A small rack slides in a 14 mm hard anodised bore and turns a robot's wrist. It needs a piston on each end, two per robot, 80 a year.

The rack's end is an 8.5 mm spigot, 2.5 mm long, with an M3 thread in its centre. An acetal guide ring, 13.95 mm outside and also 2.5 mm wide, sits on the spigot; the piston must keep it there. The ring does the guiding, so the piston must not touch the bore.

Seals to use: a U-cup 14 × 10 × 2.4 on the bore, and a 5 × 1 O-ring round the M3 countersunk screw, which otherwise leaks. Air is at 6 bar. The stroke is 14.1 mm, and at its end the screw's head meets a stop, so it must not stand lower than the piston's face.

At 6 bar the air pushes with only 92 N, so size follows from the seals. I turn the piston from brass C360: it cuts cleanly at this size, needs no coating, and would not score the hard bore if it ever touched.

The diameter is 13.6 mm, 0.2 mm clear all round. Since that is larger than the spigot, the inner face traps the guide ring.

A groove 2.8 mm wide, with a 10 mm floor, gives the U-cup 0.4 mm of end room. Walls of 1.3 and 1.4 mm beside it bring the length to 5.5 mm. The screw's countersink lies in the outer face, so its head ends level and takes the stop's blow. In the inner face, a 7 mm recess, 0.75 mm deep, squeezes the 1 mm O-ring against the spigot round the screw.

CAD program (build123d, mm):

```python
"""Roll piston."""

from typing import NamedTuple
from build123d import *

PX = (1, 0, 0)
PY = (0, 1, 0)
PZ = (0, 0, 1)
NZ = (0, 0, -1)
CLEAR = {2.5: 2.9, 3: 3.4, 4: 4.5, 5: 5.5, 6: 6.6, 8: 9, 10: 11}
COUNTERBORE = {3: (6, 3.3), 4: (8, 4.4), 5: (10, 5.4), 6: (11, 6.5)}  # for ISO 4762 heads
LEAD = 0.5  # lead-in chamfer of seats and pilots


class Holes(NamedTuple):
    """Like holes: their mouths, the way into the metal, and the depth of the full diameter."""
    at: list
    way: tuple
    d: float
    depth: float
    through: bool = False
    thread: float = 0  # depth of thread; d is then its major diameter
    pitch: float = 0
    head: tuple = ()  # counterbore: diameter, depth
    sink: float = 0  # diameter of a countersink or lead-in
    fit: bool = False  # reamed or bored, H7
    flat: bool = False  # flat bottom


class Round(NamedTuple):
    """A turned body along z: steps outside and inside and grooves, each (diameter, from, to)."""
    outside: list
    inside: list = ()
    grooves: list = ()
    edge: float = LEAD


def passing(at, way, size, depth, head=False, sunk=False):
    return Holes(at, way, CLEAR[size], depth, True, head=COUNTERBORE[size] if head else (), sink=2.24 * size if sunk else 0)


ROLL_RACK_D = 13.6
ROLL_PISTON_L = 5.5
ROLL_CUP = (1.3, 4.1)
ROLL_CUP_SEAT = 10
ROLL_SEAL = (5, 1, 0.75)  # O-ring round each piston screw: bore, cord, depth of its seat
ROLL_PISTON = Round([(ROLL_RACK_D, 0, ROLL_PISTON_L)], grooves=[(ROLL_CUP_SEAT, *ROLL_CUP)], edge=0.3)
ROLL_PISTON_HOLES = {"screw": passing([(0, 0, ROLL_PISTON_L)], NZ, 3, ROLL_PISTON_L, sunk=True), "seal seat": Holes([(0, 0, 0)], PZ, ROLL_SEAL[0] + 2 * ROLL_SEAL[1], ROLL_SEAL[2], flat=True)}


def on(at, up=PZ, x=None):
    """A place whose z axis is up."""
    up = Vector(up)
    return Location(Plane(Vector(at), x or (PY if abs(up.X) > 0.9 else PX), up))


def half_section(points):
    with BuildSketch(Plane.XZ) as half:
        Polygon(*dict.fromkeys(points), align=None)
    return half.sketch


def core_size(holes):
    return round((holes.d - holes.pitch) * 20) / 20


def hole_section(h):
    r, top = h.d / 2, h.head[1] if h.head else 0
    points = [(0, 0), *([(h.head[0] / 2, 0), (h.head[0] / 2, top)] if h.head else [])]
    points += [(h.sink / 2, top), (r, top + h.sink / 2 - r)] if h.sink else [(r, top)]
    if not h.depth:
        return points + [(0, points[-1][1])]
    if h.thread and not h.through:
        points += [(r, h.thread), (core_size(h) / 2, h.thread)]
        r = core_size(h) / 2
    return points + [(r, h.depth), (0, h.depth + (0 if h.through or h.flat else 0.6 * r))]


def drill(table):
    for holes in table.values():
        tool = Solid.revolve(half_section(hole_section(holes)).face(), 360, Axis.Z)
        add([tool.moved(on(at, holes.way)) for at in holes.at], mode=Mode.SUBTRACT)


def contour(steps, edge, out, ends=(True, True)):
    """(radius, z) along a run of steps, with each proud corner broken. out is 1 outside and -1 in a bore."""
    points = []
    for k, (d, low, high) in enumerate(steps):
        for z, way, other, end in ((low, 1, k - 1, ends[0]), (high, -1, k + 1, ends[1])):
            rise = out * (d - steps[other][0]) / 2 if 0 <= other < len(steps) else 9 * end
            cut = edge if rise > 2 * edge + 0.2 else 0
            points += [(d / 2 - out * cut, z), (d / 2, z + way * cut)][::way]
    return list(dict.fromkeys(points))


def bore_contour(shape):
    low, high = shape.outside[0][1], shape.outside[-1][2]
    return contour(shape.inside, shape.edge, -1, (shape.inside[0][1] == low, shape.inside[-1][2] == high))


def turn(shape):
    low, high = shape.outside[0][1], shape.outside[-1][2]
    revolve(half_section([(0, low), *contour(shape.outside, shape.edge, 1), (0, high)]), Axis.Z)
    if shape.inside:
        revolve(half_section([(0, shape.inside[0][1]), *bore_contour(shape), (0, shape.inside[-1][2])]), Axis.Z, mode=Mode.SUBTRACT)
    for d, low, high in shape.grooves:
        revolve(half_section([(d / 2, low), (d, low), (d, high), (d / 2, high)]), Axis.Z, mode=Mode.SUBTRACT)


shape = ROLL_PISTON
holes = ROLL_PISTON_HOLES

with BuildPart() as piece:
    turn(shape)
    drill(holes or {})

result = piece.part
```
